- Joins a cable core's ring lug to a power board, so that the cable can be changed with a screwdriver. Carries 16 A continuously.
- Datum: the board's top face, centre of the terminal.
- Board: 1.6 mm thick, with four plated holes of 2.4 mm at x = ±3.6, y = ±5.9, soldered from below.
- On top: an M4 ring lug 0.8 mm thick, a spring washer 8 mm across and 0.5 mm thick, and an M4 x 6 screw tightened to 1.2 N·m. The screw's tip must not touch the board.
- Inside a closed box, up to about 70 °C.
- Seven in each product, 140,000 a year.

At 140,000 a year a progressive die is soon paid for, and strip brass is ductile enough to bend and draw. The terminal is a bridge of 1.2 mm C260, tinned for soldering, 9 mm long, 13 wide and 7 high. Its bends have an inner radius of 1.2 mm, one thickness.

- **Thread:** the strip alone would give M4 only 1.7 turns. The die draws a collar 1.3 mm deep, which makes 2.5 mm, or 3.6 turns.
- **Height:** 4.7 mm of the screw passes the lug and washer, so its tip stays 2.3 mm above the board.
- **Legs:** four corner legs, 1.8 x 1.2 mm, are 2.16 mm across the diagonal and fit the round holes. Together they have 8.6 mm2, or 1.9 A/mm2. They stand 6.9 mm from the screw, so 1.2 N·m puts about 43 N on each, 20 MPa in shear. They reach 1.6 mm below the board for the solder.

The model, in FreeCAD:

```python
"""Terminal."""

import FreeCAD as App
import Part
from FreeCAD import Vector

TERMINAL_L, TERMINAL_W, TERMINAL_H, TERMINAL_T, TERMINAL_THREAD, TERMINAL_COLLAR = 9, 13, 7, 1.2, 4, 1.3
LEG_W = 1.8
LEG_L = 3.2


def block(width, top, radius):
    """A block from the leg tips up to top, with its two top edges along x rounded."""
    box = Part.makeBox(TERMINAL_L, width, top + LEG_L, Vector(-TERMINAL_L / 2, -width / 2, -LEG_L))
    edges = [e for e in box.Edges if abs(e.CenterOfMass.z - top) < 0.01 and abs(e.CenterOfMass.x) < 0.01]
    return box.makeFillet(radius, edges)


under = TERMINAL_H - TERMINAL_T
terminal = block(TERMINAL_W, TERMINAL_H, 2 * TERMINAL_T)
terminal = terminal.cut(block(TERMINAL_W - 2 * TERMINAL_T, under, TERMINAL_T))

gap = TERMINAL_L - 2 * LEG_W
terminal = terminal.cut(Part.makeBox(gap, 2 * TERMINAL_W, LEG_L, Vector(-gap / 2, -TERMINAL_W, -LEG_L)))

# drawn collar, tapped M4
collar = Part.makeCylinder((TERMINAL_THREAD + TERMINAL_T) / 2, TERMINAL_COLLAR, Vector(0, 0, under - TERMINAL_COLLAR))
terminal = terminal.fuse(collar).removeSplitter()
terminal = terminal.cut(Part.makeCylinder(TERMINAL_THREAD / 2, TERMINAL_H))

result = terminal.removeSplitter()
Part.show(result)
```
